- Link between shoulder (J2) and elbow (J3) of a welding robot.
- Datum: J2 axis and robot centre plane; arm upright, Y left, Z up.
- J2 reducer: output face at Y −158, 126 mm pilot, six M14 on an 84 mm circle, 8 mm pin 42 mm below the axis. Its 184 mm flange starts 22 mm left of that face.
- J3 axis at Z 640: face at Y −106, 94 mm pilot, six M10 on 58 mm, pin 29 mm below; flange 133 mm, also starting 22 mm left of its face.
- Each reducer's six screws stand in two rows of three, one ahead of the axis and one behind: level with it, and 38° above and below.
- A fixed stop with buffers, centred forward, spans 150° at radius 75.5 to 92.5 mm (J2) and 55.5 to 66.5 mm (J3), reaching 7 and 4 mm past the output face. Travel: 102° forward, 72° back (J2); ±82° (J3).
- A 29 mm hose runs along the arm, protected from spatter.
- Each reducer's grease leaves through an M8 plug hole opposite its pin. The arm also carries two hose clamps on two M5 screws each, two pads with M5 threads for the welding lead, an M6 earth screw, and the zero marks of J2 (a block) and J3 (a notch).
- Peak torque 1,800 N m at J2.
- Screws are tightened from the right.
- 400 yearly; no dies.

The shoulder has to lift this link, so it is aluminium. A cored sand casting in A356-T6 gives the hollow for the hose without a die, and both hubs are machined in one set-up.

The beam is a closed box, 126 mm wide at the waist, with 7 to 8 mm walls. Its section modulus there is about 80,000 mm³, so 1,800 N m gives 22.5 MPa.

Each hub is a cup over its reducer, with a wall about 8 mm thick round the flange. The floor under the J2 screws is 18 mm, under J3's 14 mm. If each M14 is tightened to 60 kN, friction holds 6 × 60 kN × 0.15 × 0.042 m = 2,270 N m, so the pin only sets the angle.

Each stop runs in a groove in the cup. J2's spans 150 + 174 = 324° and leaves a 36° lug to hit; J3's leaves 46°. A pocket at each end of the outer face lets the hose in and out, and gives access to the screws.

CAD program (CadQuery, mm):

```python
"""Upper arm."""

import math
import cadquery as cq

X, Y, Z = cq.Vector(1, 0, 0), cq.Vector(0, 1, 0), cq.Vector(0, 0, 1)


class Holes:
    """Like holes. Each starts at a point of `at`, where a screw's head bears, and runs `depth` against `out`."""

    def __init__(self, at, out, d, depth, kind="plain", sink=()):
        self.at = at
        self.out = out
        self.d = d
        self.depth = depth
        self.kind = kind  # plain or tapped, both through; blind tapped; reamed, for a dowel; drilled blind, for a spring pin
        self.sink = sink  # counterbore above the start: diameter, height

    def thread(self, d, depth, kind="blind", sink=()):
        """The holes of the piece under these."""
        return Holes([cq.Vector(p) - self.out * self.depth for p in self.at], self.out, d, depth, kind, sink)

    def placed(self, place):
        return Holes([point(place, p) for p in self.at], way(place, self.out), self.d, self.depth, self.kind, self.sink)


class Cycloid:
    """Heights count from the output face toward the motor."""

    def __init__(self, flange, body, output, flange_from, seat, screw, output_circle, output_screw):
        self.flange = flange
        self.body = body
        self.output = output
        self.flange_from = flange_from
        self.seat = seat
        self.screw = screw
        self.output_circle = output_circle
        self.output_screw = output_screw


def shift(x, y, z):
    return cq.Location(cq.Vector(x, y, z))


def point(place, p):
    return cq.Vector((place * cq.Location(cq.Vector(p))).toTuple()[0])


def way(place, v):
    return point(place, v) - point(place, (0, 0, 0))


def spot(at, out=Z, x=None):
    """The place at a point, with its Z along out."""
    return cq.Location(cq.Plane(cq.Vector(at), x or (Y if abs(out.x) > 0.99 else X - out * out.x), out))


def polar(r, angle, z=0):
    return cq.Vector(r * math.cos(math.radians(angle)), r * math.sin(math.radians(angle)), z)


def corners(*points):
    """The outline of a polygon whose corners (u, v, radius) are rounded."""
    circles = []
    for before, (u, v, r), after in zip(points[-1:] + points[:-1], points, points[1:] + points[:1]):
        a, b = (cq.Vector(p[0] - u, p[1] - v, 0).normalized() for p in (before, after))
        turning = b.cross(a).z
        centre = cq.Vector(u, v, 0) + (a + b) * (r / abs(turning))
        circles.append((centre.x, centre.y, math.copysign(r, turning)))
    return circles


def oblong(u0, u1, v0, v1, r):
    return corners((u0, v0, r), (u1, v0, r), (u1, v1, r), (u0, v1, r))


def sector(r0, r1, half, r):
    """A piece of a ring, by the angle half to each side of U, with rounded corners."""
    def corner(at, side):
        centre = polar(at, side * (half - math.degrees(math.asin(r / at))))
        return centre.x, centre.y, r

    return [corner(r0 + r, -1), corner(r1 - r, -1), (0, 0, r1), corner(r1 - r, 1), corner(r0 + r, 1), (0, 0, -r0)]


PITCH = {3: 0.5, 4: 0.7, 5: 0.8, 6: 1.0, 8: 1.25, 10: 1.5, 12: 1.75, 14: 2.0, 16: 2.0}
TAP_DRILL = {3: 2.5, 4: 3.3, 5: 4.2, 6: 5.0, 8: 6.8, 10: 8.5, 12: 10.2, 14: 12.0}
CLEAR = {3: 3.4, 4: 4.5, 5: 5.5, 6: 6.6, 8: 9, 10: 11, 12: 13.5, 14: 15.5}
LEAD = 0.5  # lead-in chamfer
EDGE_BREAK = 0.4  # round the machined faces of the links, where a hand meets them
DRILL_POINT, JOBBER_POINT = (math.tan(math.radians(90 - angle / 2)) for angle in (140, 118))
STOCK = 3  # on the machined faces of castings
PRINT = 25  # a room runs so far out through its opening
ARM_LENGTH = 640
LIMITS = {"J2": (-70, 100), "J3": (-80, 80)}
OVERTRAVEL = 2  # from the controller's limit to the hard stop
LARGE = Cycloid(184, 150, 126, 22, 46, 8, 84, 14)
SMALL = Cycloid(133, 110, 94, 22, 40, 5, 58, 10)
PILOT = 3
CASE_SCREWS = 16
J2_FACE = -158
J3_FACE = -106
J2_OUTPUT = spot(Y * J2_FACE, Y)  # in the upper arm
J3_OUTPUT = spot((0, J3_FACE, ARM_LENGTH), Y)


def output_holes(c, wall, sink):
    """Two rows of three, through the wall that lies on the output."""
    at = [polar(c.output_circle / 2, row + step, -wall) for row in (0, 180) for step in (-38, 0, 38)]
    return Holes(at, -Z, CLEAR[c.output_screw], wall, sink=sink)


def dowel_hole(c):
    return Holes([polar(c.output_circle / 2, 90)], Z, 8, 9, "reamed")


OUTLET = 8


def grease_outlet(c, wall):
    return Holes([polar(c.output_circle / 2, -90, -wall)], -Z, OUTLET, wall, "tapped", (16, 3))


STOP_SCREWS = 4
STOP_CORNER = 5
BUFFER_H = 20
STOP_HALF = STOP_SCREWS * 180 / CASE_SCREWS + 2
BUFFER_ANGLE = 28


def stop_from(c):
    """Block and buffers start at this height; the buffers end under the heads of the case screws."""
    return c.flange_from - c.screw - 1 - BUFFER_H


LUG_T = 1
CONTACT_WASHER = (6.4, 12, 1.2)
LUG_HOLE = Holes([(0, 0, -LUG_T - CONTACT_WASHER[2])], -Z, 6.4, LUG_T + CONTACT_WASHER[2])
LUG_SEAT, LUG_BOSS = LUG_HOLE.thread(6, 12, sink=(20, STOCK)), 16
BARREL_R = 102
ARM_OUTER, ARM_INNER, ARM_CROWN_R, ARM_WALL = (1000, -252, 240), (1000, -165, 255), 520, 7
ARM_TOP_R, ARM_WAIST, ARM_WAIST_AT, ARM_FLANK_R = 77, 63, 400, 1900
ARM_OUTLINE = [(0, 0, BARREL_R + 0.5), (ARM_WAIST + ARM_FLANK_R, ARM_WAIST_AT, -ARM_FLANK_R),
               (0, ARM_LENGTH, ARM_TOP_R + 0.5), (-ARM_WAIST - ARM_FLANK_R, ARM_WAIST_AT, -ARM_FLANK_R)]
LOWER_POCKET = [(0, 0, 79), (0, 72, 34)]
UPPER_POCKET = [(0, ARM_LENGTH, 55), (0, 548, 26)]
J2_WALL, J3_WALL, SEAM = 18, 14, 2
J2_WASHER, J3_WASHER = (15, 24, 2.5), (10.5, 18, 1.6)  # ISO 7092; the output screws are drawn to 60 and 30 kN
CLIP_PADS = [(148, -256), (472, -235)]  # height, face
HOSE_BOSSES = [spot((0, -230, 118), Y), spot((0, -201, 503), Y)]  # inside the arm; each pair carries a saddle that clamps the hose
TIE_SEAT = 11
TIE_HOLES = Holes([(x, 0, -TIE_SEAT) for x in (-30, 30)], -Z, CLEAR[5], TIE_SEAT, sink=(11, 7))
ARM_EARTH = spot((0, -140, 548), Y, Z)

J2_MASTERED_AT = -10
MARK_L, MARK_W, MARK_T, MARK_NOTCH, NOTCH_L, NOTCH_H = 32, 12, 8, 3, 20, 7
MARK_HOLES = Holes([(u, 0, MARK_T) for u in (-11, 11)], Z, CLEAR[4], MARK_T)
MARK_PINS, MARK_PIN_L = Holes([(u, 0, MARK_T) for u in (-5, 5)], Z, 3, MARK_T), 12  # two spring pins locate each block
MARK_PAD = oblong(-MARK_L / 2, MARK_L / 2, -MARK_W / 2, MARK_W / 2, 2)
J2_MARK_R = BARREL_R + 3
ARM_MARK = cq.Location((0, 0, 0), (0, 1, 0), -J2_MASTERED_AT) * spot((J2_MARK_R, -122, 0), X, Z)
ARM_NOTCH = J3_OUTPUT * shift(ARM_TOP_R + NOTCH_L / 2 - 4, 0, SMALL.seat - SEAM - 4)  # J3


def mark_holes(at, kind="blind", depth=10):
    return [MARK_HOLES.thread(4, depth, kind).placed(at), MARK_PINS.thread(MARK_PINS.d, MARK_PIN_L / 2 + 1, "drilled").placed(at)]


def spans(outline, inset=0):
    """For each circle of an outline: where its arc starts, its middle, and where it ends."""
    normals = []
    for (u, v, r), (p, q, s) in zip(outline, outline[1:] + outline[:1]):
        normals.append(math.degrees(math.atan2(q - v, p - u) - math.acos(round((r - s) / math.hypot(p - u, q - v), 12))))
    arcs = []
    for (u, v, r), a, b in zip(outline, normals[-1:] + normals[:-1], normals):
        swing = (b - a) % 360 if r > 0 else -((a - b) % 360)
        arcs.append([cq.Vector(u, v, 0) + polar(r - inset, a + swing * share) for share in (0, 0.5, 1)])
    return arcs


def section(work, outline, inset=0):
    """Draws an outline on a workplane."""
    if len(outline) == 1:
        u, v, r = outline[0]
        return work.moveTo(u, v).circle(r - inset)
    arcs = spans(outline, inset)
    last = arcs[0][0]
    work = work.moveTo(last.x, last.y)
    for start, middle, end in arcs:
        if (start - last).Length > 1e-5:
            work = work.lineTo(start.x, start.y)
        work = work.threePointArc(middle, end)
        last = end
    return work.close()


def pad(outline, start, end, at):
    """Extrudes an outline along the Z of a place."""
    return section(cq.Workplane(cq.Plane(at * shift(0, 0, start))), outline).extrude(end - start)


def slab(outline, start, end, inset=0):
    """Extrudes an outline (x, z) along Y."""
    return section(cq.Workplane("XZ", origin=(0, start, 0)), outline, inset).extrude(start - end)


def turn(profile, at):
    """Revolves a profile of (radius, height), closed along the axis, about the Z of a place."""
    upright = cq.Plane(at * cq.Location((0, 0, 0), (1, 0, 0), 90))
    points = [(0, profile[0][1]), *profile]
    if profile[-1][0] > 0:
        points.append((0, profile[-1][1]))
    return cq.Workplane(upright).polyline(points).close().revolve(360, (0, 0, 0), (0, 1, 0))


def rod(d, start, end, at):
    return turn([(d / 2, start), (d / 2, end)], at)


def bore(d, mouth, floor, at):
    """A seat with a lead-in at its mouth."""
    return turn([(d / 2 + LEAD, mouth), (d / 2, mouth + math.copysign(LEAD, floor - mouth)), (d / 2, floor)], at)


def drilled_depth(h):
    """How far the drill's full diameter goes."""
    return h.depth + (3 * PITCH[h.d] if h.kind == "blind" else 1.5 if h.kind == "reamed" else 0)


def drill(piece, *patterns):
    for h in patterns:
        profile = [(h.sink[0] / 2, h.sink[1]), (h.sink[0] / 2, 0)] if h.sink else []
        profile += [(h.d / 2, 0), (h.d / 2, -h.depth)]
        tip = -h.depth - (h.kind == "drilled") * h.d / 2 * JOBBER_POINT
        if h.kind in ("blind", "reamed"):
            core = (TAP_DRILL[h.d] if h.kind == "blind" else h.d - 0.2) / 2
            profile += [(core, -h.depth), (core, -drilled_depth(h))]
            tip = -drilled_depth(h) - core * DRILL_POINT
        for p in h.at:
            piece = piece.cut(turn([*profile, (0, tip)], spot(p, h.out)))
    return piece


J2_HOLES = output_holes(LARGE, J2_WALL, (J2_WASHER[1] + 2, 3)).placed(J2_OUTPUT)
J3_HOLES = output_holes(SMALL, J3_WALL, (J3_WASHER[1] + 2, 3)).placed(J3_OUTPUT)
CLIP_HOLES = [Holes([(x, face, height) for x in (-12, 12)], -Y, 5, 21, "tapped") for height, face in CLIP_PADS]
J2_OUTLET, J3_OUTLET = grease_outlet(LARGE, J2_WALL).placed(J2_OUTPUT), grease_outlet(SMALL, J3_WALL).placed(J3_OUTPUT)
ARM_HOLES = [J2_HOLES, J3_HOLES, dowel_hole(LARGE).placed(J2_OUTPUT), dowel_hole(SMALL).placed(J3_OUTPUT), J2_OUTLET, J3_OUTLET, *CLIP_HOLES,
             *(TIE_HOLES.placed(at) for at in HOSE_BOSSES)]
ARM_JIG_HOLES = [LUG_SEAT.placed(ARM_EARTH), *mark_holes(ARM_MARK, "tapped", 13)]
HUBS = [(LARGE, J2_OUTPUT, BARREL_R, J2_WALL, 47), (SMALL, J3_OUTPUT, ARM_TOP_R, J3_WALL, 32)]  # reducer, place, radius, wall, cap
STOP_TRAVEL = {LARGE: [-limit for limit in LIMITS["J2"]], SMALL: LIMITS["J3"]}  # of each stop block, as the arm sees it
# the middles of the machined faces
CUP_RIMS = [point(at, (0, 0, c.seat - SEAM)) for c, at, *_ in HUBS]
CLIP_SEATS = [cq.Vector(0, face, height) for height, face in CLIP_PADS]


def cup_steps(c):
    """Diameter and floor of a cup's bores, round the reducer's body and round its flange and screw heads."""
    return [(c.body + 2, PILOT), (c.flange + 4, c.flange_from - c.screw - 1)]


def stop_groove(c):
    """The groove's turn about the hub, its inner and outer radius, and half its angle."""
    low, high = sorted(STOP_TRAVEL[c])
    half = STOP_HALF + BUFFER_ANGLE + (high - low) / 2 + OVERTRAVEL
    (body, _), (flange, _) = cup_steps(c)
    place = cq.Location((0, 0, 0), (0, 0, 1), (low + high) / 2) * shift(0, 0, stop_from(c) - 1)
    return place, body / 2 - STOP_CORNER - 0.5, flange / 2 - 0.5, half


def bow_waste(arc, side, depth):
    """What lies beyond a crowned face of the bow, and depth more."""
    radius, y, height = arc
    face, sag = y - side * depth, ARM_CROWN_R - math.sqrt(ARM_CROWN_R ** 2 - 120 ** 2)
    centre = y + radius
    return (
        cq.Workplane("XY", origin=(0, 0, height))
        .moveTo(-120, face - side * sag)
        .threePointArc((0, face), (120, face - side * sag))
        .lineTo(120, face + side * 200)
        .lineTo(-120, face + side * 200)
        .close()
        .revolve(80, (0, centre, 0), (1, centre, 0))
        .rotate((0, centre, height), (1, centre, height), -40)
    )


def bow(outline_inset, wall, edge):
    """The arm's beam: its outline between two crowned arcs, with rounded edges."""
    beam = (
        slab(ARM_OUTLINE, -280, -30, outline_inset)
        .cut(bow_waste(ARM_OUTER, -1, wall))
        .cut(bow_waste(ARM_INNER, 1, wall))
    )
    return beam.faces().sort(lambda face: face.Area())[-2:].edges().fillet(edge)


def arm_body():
    body = bow(0, 0, 17)
    for c, at, radius, _, _ in HUBS:
        body = body.cut(rod(2 * radius + 4, c.seat - SEAM - 1, 100, at))
    for c, at, radius, _, _ in HUBS:
        turned = at * cq.Location((0, 0, 0), (0, 0, 1), -90 if c is LARGE else 90)
        hub = rod(2 * radius, -70, c.seat - SEAM, turned).cut(bow_waste(ARM_OUTER, -1, 30))
        body = body.union(hub)
    for height, face in CLIP_PADS:
        outline = corners((-23, height - 18, 10), (0, height - 20, 60), (23, height - 18, 10), (23, height + 18, 10), (0, height + 20, 60),
                          (-23, height + 18, 10))
        body = body.union(slab(outline, face, face + 24))
    return body.union(pad(MARK_PAD, -8, 0, ARM_MARK))


def arm_room():
    """The two pockets, the cable way between them, and the cups over the reducers with their stop grooves."""
    room = (
        bow(ARM_WALL + 1, ARM_WALL, 10)
        .intersect(cq.Workplane("XY", origin=(0, -150, 78)).rect(240, 300).extrude(600 - 78))
        .union(slab(LOWER_POCKET, -275, J2_FACE - J2_WALL - 2))
        .union(slab(UPPER_POCKET, -240, -150))
        .union(slab([UPPER_POCKET[0], (0, 596, 24)], -160, J3_FACE - J3_WALL - 2))
    )
    for c, at, radius, wall, _ in HUBS:  # the hub's wall thickens over the stop groove
        room = room.cut(turn([(c.output / 2 - 5, -wall - 2), (c.output / 2 + 3, -wall - 10), (radius + 1, -wall - 10), (radius + 1, c.seat)], at))
    for at in HOSE_BOSSES:
        for x, _, z in TIE_HOLES.at:
            room = room.cut(pad([(x, 0, 8)], z - 0.5, 0, at))
    room = room.cut(rod(LUG_BOSS, 1 - STOCK, 22, ARM_EARTH))
    for c, at, *_ in HUBS:
        place, inner, outer, half = stop_groove(c)
        cup = pad(sector(inner, outer, half, STOP_CORNER), 0, c.flange_from - stop_from(c), at * place)
        for d, floor in cup_steps(c):
            cup = cup.union(rod(d, floor, c.seat + PRINT, at))
        room = room.union(cup)
    return room


arm = arm_body()
for middle in [*CUP_RIMS, *CLIP_SEATS, point(ARM_MARK, (0, 0, 0))]:
    arm = arm.faces(cq.selectors.NearestToPointSelector(middle.toTuple())).edges().chamfer(EDGE_BREAK)
arm = arm.cut(arm_room())
for c, at, _, wall, cap in HUBS:
    arm = arm.cut(bore(c.output, PILOT, 0, at)).cut(rod(cap, -wall - 3, 0, at))
arm = arm.cut(pad([(side * NOTCH_L / 2, 0, MARK_NOTCH / 2) for side in (-1, 1)], 0, NOTCH_H, ARM_NOTCH))
arm = drill(arm, *ARM_HOLES, *ARM_JIG_HOLES)

result = arm
```
